Please design the plate that carries everything on a small four-wheel robot for hard indoor floors. Origin at its middle, x forward, y left, in mm.

M3 screws pass through it for:
- four motor brackets, at x ±88 and ±110, y ±60 and ±76.5
- a circuit board, at (-62, -61.5), (-7, -70.5), (-68.5, 7.5) and (-0.5, 7.5)
- a battery strap, at (35, 7) and (35, 81)
- a switch panel, at (19, -56.5) and (67, -56.5)

The brackets are 30 wide, centred on x ±99, with their outer faces at y ±84. The wheels touch the floor at x ±99, y ±111, 15.5 mm below the plate's top, and the screw ends in their inner nuts reach y ±92.3. Each wheel carries 3.7 N with the car empty, and 9 N with its load, on a flat floor. On an uneven one it can be 12 N, with 7 N pushing outward. A load of 20 N may sit in the middle. The floor can be 2 mm out of flat, and all four wheels must keep pressing on it. We make 1,000 a year and can't pay for a large press tool.

The plate has to be strong enough for 20 N yet soft enough in twist to follow the floor. I choose 5052 aluminium, 230 x 175 x 2 mm. Its torsion constant is 175 x 2³ / 3 = 467 mm⁴, so 2 mm at one wheel costs about 2.5 N. The empty car has 3.7 N there, so the wheel still presses with about 1.2 N. At 4 mm thick it would cost 20 N, and a wheel would lift. In bending, 20 x 198 / 4 / 117 gives 8.5 MPa at the middle. At a bracket's inner screws, a strip 30 mm wide, less two holes, sees (12 x 51 + 7 x 14.5) / 15.5 = 46 MPa.

The length covers the brackets, which end at x ±114, with 1 mm to spare. The width leaves 4.8 mm to the wheels' screw ends.

With no press tool allowed, the outline and all 24 holes are cut by laser in one go. The holes are all 3.4 mm, which gives M3 screws some play for hand assembly. Corners have a 1 mm radius. The plate stays flat, because at these stresses it needs no flanges, and they would add a folding step. They would hardly stiffen it in twist: two of 10 mm along the sides add 2 x 10 / 175 = 11%. It is tumbled, anodised and dyed blue.

CAD program (build123d, mm):

```python
"""Deck. The origin is at the middle of its underside."""

from build123d import *

DECK_L, DECK_W, DECK_T, DECK_CORNER = 230, 175, 2, 1
WHEELBASE = 198
M3_CLEAR = 3.4
MOTOR_FACE_Y = 82
FOOT_PITCH_X, FOOT_ROWS = 22, (5.5, 22)
PACK_X, PACK_Y = 35, 44
STRAP_HOLES = 74
PANEL_X, PANEL_Y = 43, -68.5
PANEL_SCREWS, PANEL_SCREW_Y = 48, 12
MAIN_X = -73.5
MAIN_Y = -76.5
MAIN_HOLES = [(11.5, 15), (66.5, 6), (5, 84), (73, 84)]
CORNERS = [(1, -1), (1, 1), (-1, 1), (-1, -1)]  # front right, front left, rear left, rear right
FOOT_HOLES = [(s * FOOT_PITCH_X / 2, y) for s in (-1, 1) for y in FOOT_ROWS]
BRACKET_SCREWS = [(a * WHEELBASE / 2 + x, b * (MOTOR_FACE_Y - y)) for a, b in CORNERS for x, y in FOOT_HOLES]
BOARD_SCREWS = [(MAIN_X + x, MAIN_Y + y) for x, y in MAIN_HOLES]
STRAP_SCREWS = [(PACK_X, PACK_Y + s * STRAP_HOLES / 2) for s in (-1, 1)]
SWITCH_SCREWS = [(PANEL_X + s * PANEL_SCREWS / 2, PANEL_Y + PANEL_SCREW_Y) for s in (-1, 1)]
DECK_NUTS = BOARD_SCREWS + STRAP_SCREWS + SWITCH_SCREWS
DECK_HOLES = BRACKET_SCREWS + DECK_NUTS

with BuildPart() as deck:
    with BuildSketch():
        RectangleRounded(DECK_L, DECK_W, DECK_CORNER)
        with Locations(*DECK_HOLES):
            Circle(M3_CLEAR / 2, mode=Mode.SUBTRACT)
    extrude(amount=DECK_T)

result = deck.part
```
